This is the forearm's body. Datum: the elbow axis (y, left) at the arm's middle plane; x forward, z up. Right, y = -86: oil-filled reducer, 133 mm pilot 20 long, 16 M6 on 146. Left, y = 63: its motor, 110 pilot, four M8 on 130; its pinion crosses between them, with a 34 mm hub from the motor to y = 8.5 and a 20 mm shank from there on. A 32 mm shaft runs forward at z = -35. At x = 463 it meets the wrist: 110 pilot, 28.5 deep, 12 M5 and a 4 mm dowel on 131. At its rear are 62 x 12 bearings starting at x = -104 and -80, and a belt at x = -123 to a pulley 92 mm below. At x = -135 a 94 x 266 motor plate takes M6 at y = ±38, z = 57, 11, -83 and -127, and 5 mm dowels at y = -38, z = -8 and y = 38, z = -105. Hose clips, the cable hose's end fitting (one M6 on the left, x = -112, z = 62), a 10 kg valve pack, a gauge plate and an earth wire also attach. Elbow peak: 1,000 N m. Coolant spray. 300 a year.

A closed tube with seats on four sides and shafts inside calls for a cored casting. At 300 a year that means sand-cast A356, milled where neighbours sit. The core rests in three openings that the arm needs anyway: wrist, motor and rear belt slot.

Walls are mostly 8 to 9 mm. The neck, about 320 mm ahead of the elbow, is the slimmest place, 106 mm outside and 90 inside. Even the full 1,000 N m would give 1,000,000 / 56,000 = 18 MPa there.

The pinion shank passes 9 mm above the shaft, and the edge of its hub clears it by just under 5 mm. Behind the reducer's pilot a 35 mm pocket takes its seal, so oil stays out of the arm. At the rear a walled case surrounds the belt, and a thick hub carries both bearings. Open gaps between these two and the arm's side walls would be under 5 mm wide and up to 33 deep, too thin for a sand core, so the casting is solid there wherever a gap would be narrower than 6 mm. A threaded window on the right shows the belt.

Bosses on the outside take the clips, hose fitting, valves and earth screw, and a flat ear beside the reducer takes the gauge plate.

CAD program (build123d, mm):

```python
"""Arm housing."""

import functools
import math
from collections import namedtuple
from build123d import *

FOREARM_DROP = 35
A3_RANGE = (-130, 154)
AHEAD = (1, 0, 0)
BACK = (-1, 0, 0)
LEFT = (0, 1, 0)
RIGHT = (0, -1, 0)
UP = (0, 0, 1)
PITCH = {3: 0.5, 4: 0.7, 5: 0.8, 6: 1, 8: 1.25, 10: 1.5, 12: 1.75, 16: 2, 20: 2.5, 40: 1.5}
DRAFT = 1.5
DRILL_POINT = 140
SLIP = 0.01
WRIST_DOWEL = (4, 12)
PLATE_DOWEL = (5, 16)
DOWEL_DEPTH = 6.5
PLATE_DOWEL_DEPTH = 9
Holes = namedtuple("Holes", "name how d depth way spots blind head", defaults=(False, None))


def facing(way, origin=(0, 0, 0)):
    """The plane through origin that looks along way."""
    return Plane(origin, x_dir=LEFT if way in (AHEAD, BACK) else None if way[0] else AHEAD, z_dir=way)


def polar(r, angle):
    return r * math.cos(math.radians(angle)), r * math.sin(math.radians(angle))


def around(plane, d, angles):
    """Points on a pitch circle d of the plane."""
    return [plane.from_local_coords(polar(d / 2, a)) for a in angles]


def spaced(count, first=0):
    return [first + 360 * k / count for k in range(count)]


def oil_port(seat, gear, r, k):
    """A tapped hole from radius r into the bottom of a reducer's pocket, between case screw k and the next."""
    angle, depth = CASE_ANGLES[k] + CASE_ANGLES[1] / 2, gear.pilot_l - 1
    axis, spot = seat.offset(-depth).origin, seat.from_local_coords((*polar(r, angle), -depth))
    return Holes("oil port", "tap", 10, r - gear.pilot_d / 2 + 4, tuple((spot - axis).normalized()), [spot], True)


def wrist_dowel(way, spot, through=0):
    """The reamed hole by which a joint of the wrist is clocked."""
    return Holes("dowel", "ream", WRIST_DOWEL[0], through or DOWEL_DEPTH, way, [Vector(spot)], not through)


def earth_hole(way, *spots, head=None):
    """The thread for an earth terminal; its seat is kept free of paint."""
    return Holes("earth screws", "tap", 5, 10, way, [Vector(spot) for spot in spots], True, head)


def mark_plane(seat, axis):
    """The face of the ear for the mastering plate, which is the gauge plate, with x away from the reducer's axis."""
    return Plane(seat.origin, x_dir=seat.from_local_coords(polar(1, MARKS[axis].angle)) - seat.origin, z_dir=seat.z_dir)


def ear_holes(seat, axis, way):
    screws, dowels = ([mark_plane(seat, axis).from_local_coords((MARKS[axis].screw_r, side * y)) for side in (-1, 1)] for y in (MARK_SCREW_Y, MARK_DOWEL_Y))
    return [Holes("mastering plate's screws", "tap", 5, 12, way, screws, True), Holes("mastering plate's dowels", "ream", MARK_DOWEL[0], DOWEL_DEPTH, way, dowels, True)]


Motor = namedtuple("Motor", "flange flange_t flats corners length boss_d pilot_d pcd screw shaft_d shaft_l")
ELBOW_MOTOR = Motor(126, 12, 130, 122, 192, 30, 110, 130, 8, 24, 50)
Cycloid = namedtuple("Cycloid", "flange_d flange_t pilot_d pilot_l body_d body_h out_d out_h case_pcd case_screw out_pcd out_screw out_count dowel bore gear_d ratio")
ELBOW_GEAR = Cycloid(159, 18, 133, 20, 124, 34, 104, 44, 146, 6, 76, 10, 8, 6, 34, 19.6, 126)
CASE_ANGLES = spaced(16)
Mark = namedtuple("Mark", "angle screw_r ear_r r")  # from the reducer's x; to the screws and dowels, to the ear's end and to the gauge in its plate
MARKS = {"A2": Mark(56, 117, 124, 155), "A3": Mark(78, 88, 96, 130)}
EAR_W = 48
MARK_SCREW_Y = 7
MARK_DOWEL_Y = 18
MARK_DOWEL = (4, 10)
Teeth = namedtuple("Teeth", "module count tip_d angle backlash", defaults=(0,))
SPLINE_32, SPLINE_20, SPLINE_12, SPLINE_10 = (Teeth(0.6, z, d, 25) for z, d in ((51, 32), (32, 20), (18, 12), (15, 10)))
B6908 = (40, 62, 12)
LINK_Y = -130  # the link arm's seats
ARM_REAR, ARM_FRONT = -135, 463
ARM_ROWS = [
    (ARM_REAR, -47, 47, -168, 98, 7, 7), (-100, -48, 48, -164, 96, 6, 6), (-60, -52, 52, -139, 87, 5, 5), (-20, -56, 56, -110, 79, 4, 4), (20, -58, 58, -98, 73, 3.5, 3.2),
    (70, -58, 58, -96, 57, 3, 2.8), (115, -58, 58, -94, 42, 2.6, 2.5), (165, -57, 57, -92, 33, 2.3, 2.3), (230, -55, 55, -90, 25, 2.1, 2.1), (320, -53, 53, -88, 18, 2, 2),
    (350, -58, 58, -93, 23, 2, 2), (385, -72, 72, -107, 37, 2, 2), (430, -74, 74, -109, 39, 2, 2), (ARM_FRONT, -72, 72, -107, 37, 2, 2),
]
ARM_ROOM_ROWS = [
    (-119, -37, 37, -157, 88, 5, 5), (-100, -39, 39, -154, 87, 5, 5), (-60, -43, 43, -128, 78, 4.5, 4.5), (-20, -47, 47, -100, 70, 4, 4), (20, -49, 49, -89, 64, 3.5, 3.2),
    (70, -49, 49, -87, 48, 3, 2.8), (115, -49, 49, -85, 33, 2.6, 2.5), (165, -49, 49, -84, 25, 2.3, 2.3), (230, -47, 47, -82, 17, 2.1, 2.1), (320, -45, 45, -80, 10, 2, 2),
    (352, -50, 50, -85, 15, 2, 2), (388, -63, 63, -98, 28, 2, 2), (408, -62, 62, -97, 27, 2, 2), (432, -51, 51, -86, 16, 2, 2), (ARM_FRONT + 40, -51, 51, -86, 16, 2, 2),
]
SHAFT_LINE = facing(AHEAD, (0, 0, -FOREARM_DROP))  # its z is the arm's x
A3_CASE_Y, A3_MOTOR_Y, A3_PAD, A3_PAD_R, A3_OPENING_D = LINK_Y + ELBOW_GEAR.out_h, 63, 134, 28, 100
A3_SEAT = facing(RIGHT, (0, A3_CASE_Y, 0)).rotated((0, -180 - sum(A3_RANGE) / 2, 0))
A3_BOSS = [(0, A3_CASE_Y), (82, A3_CASE_Y), (85, 0), (70, 28), (0, 28)]
A3_SEAL, A3_SHAFT_HOLE_D = (20, 35, 7), 24
MOTOR_PITCH = 92
BELT_CASE_X, BELT_CASE_R, BELT_CASE_WALL = -104, (34, 26), 7
PLATE_W = 94
A4_BEARINGS_X, PULLEY_BOSS_END = (BELT_CASE_X, -80), -63
BELT_CASE_FILL, HUB_FILL = (-130, 28), (-19, 19)  # heights from the shaft's axis between which case and hub are solid out to the side walls, as a core there would be under 6 thick
PLATE_SCREWS, PLATE_PINS = [(y, z) for y in (-38, 38) for z in (57, 11, -83, -127)], [(-38, -8), (38, -105)]
WRIST_PILOT_D, WRIST_PCD, WRIST_ANGLES = 110, 131, spaced(12, 15)
WRIST_SPIGOT_L = 24
GUIDE_RING = (SPLINE_32.tip_d + 1, WRIST_PILOT_D - 0.3, 4)
WRIST_PILOT_L = WRIST_SPIGOT_L + GUIDE_RING[2] + 0.5
ARM_SEAM = [(72.5, 425), (76, 421.5), (76, 428.5)]
ARM_CLIPS, ARM_EYE = [(200, 52), (55, 68)], (-116, 112)  # x and top of each boss
ARM_CLIP_D, ARM_EYE_D, MANIFOLD_D, ARM_EARTH_D = 17, 26, 24, 16  # the bosses' cast ends
MANIFOLD, ARM_EARTH = (-112, 62), (170, -62, -15)  # x and z of the hose fitting's screw; x, y and z of the earth screw
ARM_HOLES = [
    Holes("A3 case screws", "tap", 6, 19, RIGHT, around(A3_SEAT, ELBOW_GEAR.case_pcd, CASE_ANGLES), True),
    Holes("A3 motor screws", "tap", 8, 15, LEFT, around(facing(LEFT, (0, A3_MOTOR_Y, 0)), ELBOW_MOTOR.pcd, spaced(4)), True),
    Holes("wrist screws", "tap", 5, 15, AHEAD, around(SHAFT_LINE.offset(ARM_FRONT), WRIST_PCD, WRIST_ANGLES), True),
    Holes("plate screws", "tap", 6, 13, BACK, [Vector(ARM_REAR, y, z) for y, z in PLATE_SCREWS], True),
    Holes("plate dowels", "ream", PLATE_DOWEL[0], PLATE_DOWEL_DEPTH, BACK, [Vector(ARM_REAR, y, z) for y, z in PLATE_PINS], True),
    Holes("clip screws", "tap", 6, 12, UP, [Vector(x, 0, z) for x, z in ARM_CLIPS], True, (20, 6)),
    Holes("extra load", "tap", 8, 12, UP, [Vector(ARM_EYE[0], 0, ARM_EYE[1])], True, (30, 3)),
    Holes("manifold screw", "tap", 6, 13, LEFT, [Vector(MANIFOLD[0], A3_MOTOR_Y, MANIFOLD[1])], True),
    wrist_dowel(AHEAD, around(SHAFT_LINE.offset(ARM_FRONT), WRIST_PCD, [270])[0]),
    earth_hole(RIGHT, ARM_EARTH, head=(20, 3)),
]
A3_EAR_HOLES = ear_holes(A3_SEAT, "A3", RIGHT)
A3_PORTS = [oil_port(A3_SEAT, ELBOW_GEAR, 83.5, k) for k in (4, 12)]  # drain and filler
A4_WINDOW, A5_WINDOW = (Holes("belt window", "tap", 16, 22, RIGHT, [Vector(x, y, z)]) for x, y, z in ((-123, -48, -105), (-148, -PLATE_W / 2, 34)))


def outline(points):
    """A face in XY through the points; a third number chamfers that corner, or rounds it if negative."""
    corners = []
    for before, here, after in zip([points[-1], *points], points, [*points[1:], points[0]]):
        p = Vector(here[:2])
        a, b = (Vector(before[:2]) - p).normalized(), (Vector(after[:2]) - p).normalized()
        size, half = here[2] if len(here) > 2 else 0, math.radians(a.get_angle(b)) / 2
        back = size if size >= 0 else -size / math.tan(half)
        crown = p + (a + b).normalized() * (size - size / math.sin(half)) if size < 0 else None
        corners.append((p + a * back, crown, p + b * back))
    edges = []
    for (start, crown, end), (following, _, _) in zip(corners, [*corners[1:], corners[0]]):
        if (end - start).length > 1e-6:
            edges.append(Edge.make_line(start, end) if crown is None else Edge.make_three_point_arc(start, crown, end))
        edges.append(Edge.make_line(end, following))
    return Face(Wire(edges))


def turned(profile, at=Plane.XY):
    """The solid of a (radius, height) outline about the plane's normal."""
    side = Plane(at.origin, x_dir=at.x_dir, z_dir=-at.y_dir)
    return Solid.revolve(side * outline(profile), 360, Axis(at.origin, at.z_dir))


def rod(at, d, start, end):
    return Solid.make_cylinder(d / 2, abs(end - start), at.offset(min(start, end)))


def cut(*solids):
    for solid in solids:
        add(solid, mode=Mode.SUBTRACT)


def bore(at, d, depth, lead_in=0.5):
    """A seat that goes into the plane, with its lead-in."""
    return turned([(0, 1), (d / 2 + lead_in, 1), (d / 2 + lead_in, 0), (d / 2, -lead_in), (d / 2, -depth), (0, -depth)], at)


def pilot_drill(holes):
    """Diameter and full depth of the drill that goes first."""
    if holes.how == "tap":
        return holes.d - PITCH[holes.d], holes.depth + 3 * PITCH[holes.d] * holes.blind
    return (holes.d - 0.2, holes.depth + 0.6 * holes.blind) if holes.how == "ream" else (holes.d, holes.depth)


def drill(table):
    """Cuts a table of holes into the piece that is being built."""
    for holes in table:
        d, depth = pilot_drill(holes)
        mouth = [(0, holes.head[1]), (holes.head[0] / 2, holes.head[1]), (holes.head[0] / 2, 0)] if holes.head else [(0, 0)]
        step = [(d / 2, -holes.depth), (d / 2, -depth)] if depth > holes.depth else []
        point = d / 2 / math.tan(math.radians(DRILL_POINT / 2)) * holes.blind
        profile = [*mouth, (holes.d / 2, 0), (holes.d / 2, -holes.depth), *step, (0, -depth - point)]
        add([turned(profile, facing(holes.way, spot)) for spot in holes.spots], mode=Mode.SUBTRACT)


def hull(circles):
    """The outline that a band takes round circles (x, y, r), given anticlockwise; one of negative radius presses on it from outside."""
    runs = []
    for (x0, y0, r0), (x1, y1, r1) in zip(circles, [*circles[1:], circles[0]]):
        angle = math.degrees(math.atan2(y1 - y0, x1 - x0) - math.acos((r0 - r1) / math.hypot(x1 - x0, y1 - y0)))
        runs.append((angle, Vector(x0, y0) + polar(r0, angle), Vector(x1, y1) + polar(r1, angle)))
    edges = []
    for (x, y, r), (came, _, start), (goes, end, following) in zip(circles, [runs[-1], *runs], runs):
        edges += [Edge.make_three_point_arc(start, Vector(x, y) + polar(r, came + (goes - came) % math.copysign(360, r) / 2), end), Edge.make_line(end, following)]
    return Face(Wire(edges))


def slab(face, at, start, end):
    """A face of XY, laid on the plane and extruded between two heights."""
    return Solid.extrude(at.offset(start) * face, at.z_dir * (end - start))


def rounded(w, h, r, x=0, y=0):
    return outline([(x + u * w / 2, y + v * h / 2, -r) for u, v in ((-1, -1), (1, -1), (1, 1), (-1, 1))])


def drafted(w, h, r, at, start, end, angle=DRAFT):
    """A rounded block that is w by h at end and grows toward start."""
    grow = abs(end - start) * math.tan(math.radians(angle))
    return Solid.make_loft([at.offset(z) * rounded(w + 2 * g, h + 2 * g, r + g).outer_wire() for z, g in ((start, grow), (end, 0))], ruled=True)


def cone(at, d, start, end, angle=3):
    """A cast boss that is d across at end."""
    return turned([(0, start), (d / 2 + abs(end - start) * math.tan(math.radians(angle)), start), (d / 2, end), (0, end)], at)


def section(pull, steep, x, y0, y1, z0, z1, above, below):
    """One row of a casting. It parts where y or z, the pull, is 0, and full sections lean in from there, the more where its height changes steeply."""
    edges = []
    for start in (90, 270) if pull == "y" else (0, 180):
        fine = []
        for k in range(361):
            c, s = polar(1, start + k / 2)
            n = above if s > 0 else below
            r, lean = (abs(c) ** n + abs(s) ** n) ** (-1 / n), math.tan(math.radians(DRAFT)) * min(min(above, below) - 2, 1)
            if pull == "y":
                y = r * c * (y1 if c > 0 else -y0)
                fine.append(Vector(x, y, (z0 + z1) / 2 + ((z1 - z0) / 2 - math.hypot(1, steep) * lean * abs(y)) * r * s))
            else:
                z = r * s * z1
                fine.append(Vector(x, (y0 + y1) / 2 + ((y1 - y0) / 2 - lean * abs(z)) * r * c, z))
        edges.append(Edge.make_spline(fine[::24], [(fine[1] - fine[0]) * 24, (fine[-1] - fine[-2]) * 24], parameters=list(range(16)), scale=False))
    return Wire(edges)


def body(rows, pull, count=32):
    """A smooth solid through the rows, lofted at even steps on curves that never overshoot them."""
    steps = [math.hypot(b[0] - a[0], max(abs(v - u) for u, v in zip(a[1:5], b[1:5]))) for a, b in zip(rows, rows[1:])]
    rates = [[(v - u) / h for u, v in zip(a, b)] for a, b, h in zip(rows, rows[1:], steps)]
    slopes = [rates[0], *([2 * p * q / (p + q) if p * q > 0 else 0 for p, q in zip(a, b)] for a, b in zip(rates, rates[1:])), rates[-1]]
    even = []
    for i in range(count):
        s, k = i * sum(steps) / (count - 1), 0
        while k < len(steps) - 1 and s > steps[k]:
            s, k = s - steps[k], k + 1
        t, h = s / steps[k], steps[k]
        ends = zip(rows[k], rows[k + 1], slopes[k], slopes[k + 1])
        even.append([(1 + 2 * t) * (1 - t) ** 2 * a + t * (1 - t) ** 2 * h * p + t * t * (3 - 2 * t) * b + t * t * (t - 1) * h * q for a, b, p, q in ends])
    steeps = [(b[4] - b[3] - a[4] + a[3]) / 2 / (b[0] - a[0]) for a, b in zip([even[0], *even], [*even[1:], even[-1]])]
    return Solid.make_loft([section(pull, steep, *row) for steep, row in zip(steeps, even)])


def mark_ear(seat, axis, depth, stock=0):
    """The cast ear for a mastering plate, flush with the reducer's seat."""
    plane = mark_plane(seat, axis)
    return drafted(26, EAR_W, 4, plane.shift_origin(plane.from_local_coords((MARKS[axis].ear_r - 13, 0))), -depth, stock)


def belt_case(grow=0):
    return hull([(0, 0, BELT_CASE_R[0] + grow), (0, -MOTOR_PITCH, BELT_CASE_R[1] + grow)])


@functools.cache
def arm_outside(stock=0):
    with BuildPart() as arm:
        add(body(ARM_ROWS, "y", 40))
        cut(turned(ARM_SEAM, SHAFT_LINE))
        add(turned([(r, y - stock * (y == A3_CASE_Y)) for r, y in A3_BOSS], facing(LEFT)))
        add(mark_ear(A3_SEAT, "A3", -A3_CASE_Y - 5, stock))
        add(drafted(A3_PAD - 3, A3_PAD - 3, A3_PAD_R, facing(LEFT).rotated((0, 45, 0)), -4, A3_MOTOR_Y + stock))
        add(cone(facing(LEFT, (MANIFOLD[0], 0, MANIFOLD[1])), MANIFOLD_D, 35, A3_MOTOR_Y + stock, 8))
        add(cone(facing(RIGHT, ARM_EARTH), ARM_EARTH_D, -16, 2, 8))
        for x, z in ARM_CLIPS:
            add(cone(Plane((x, 0, 0)), ARM_CLIP_D, 15, z + 2, 6))
        add(cone(Plane((ARM_EYE[0], 0, 0)), ARM_EYE_D, 85, ARM_EYE[1] + 2, 6))
    return arm.part


@functools.cache
def arm_room():
    with BuildPart() as room:
        add(body(ARM_ROOM_ROWS, "y", 36))
        cut(slab(belt_case(BELT_CASE_WALL), SHAFT_LINE, ARM_REAR, BELT_CASE_X + 8), rod(SHAFT_LINE, 76, ARM_REAR, PULLEY_BOSS_END))
        for (low, high), end in ((BELT_CASE_FILL, BELT_CASE_X + 8), (HUB_FILL, PULLEY_BOSS_END)):
            cut(slab(rounded(100, high - low, 1, 0, (low + high) / 2), SHAFT_LINE, ARM_REAR, end))
        cut(*(rod(facing(AHEAD, (0, y, z)), 15, ARM_REAR, ARM_REAR + 24) for y, z in PLATE_SCREWS))
        cut(*(rod(facing(LEFT, spot), 18, -27, 0) for spot in ARM_HOLES[1].spots))
        cut(rod(Plane((ARM_CLIPS[1][0], 0, 0)), 18, ARM_CLIPS[1][1] - 22, 80))
        add(slab(belt_case(), SHAFT_LINE, ARM_REAR - 40, BELT_CASE_X - 2))
        add(rod(SHAFT_LINE, 54, BELT_CASE_X - 5, PULLEY_BOSS_END + 8))
        add(cone(facing(LEFT), A3_OPENING_D - 2, 20, 100, 2))
    return room.part


with BuildPart() as arm:
    add(arm_outside())
    cut(arm_room())
    cut(bore(SHAFT_LINE.offset(ARM_FRONT), WRIST_PILOT_D, WRIST_PILOT_L, 1))
    cut(bore(facing(BACK, (BELT_CASE_X - 2, 0, -FOREARM_DROP)), B6908[1] + 2 * SLIP, A4_BEARINGS_X[1] + B6908[2] + 2 - BELT_CASE_X))
    cut(bore(facing(LEFT, (0, A3_MOTOR_Y, 0)), ELBOW_MOTOR.pilot_d, 5))
    cut(bore(A3_SEAT, ELBOW_GEAR.pilot_d, ELBOW_GEAR.pilot_l + 2, 1))
    cut(rod(A3_SEAT.offset(-ELBOW_GEAR.pilot_l - 2), A3_SEAL[1], 0, -A3_SEAL[2]), rod(A3_SEAT, A3_SHAFT_HOLE_D, 0, -50))
    drill([*ARM_HOLES, *A3_EAR_HOLES, *A3_PORTS, A4_WINDOW])

result = arm.part
```
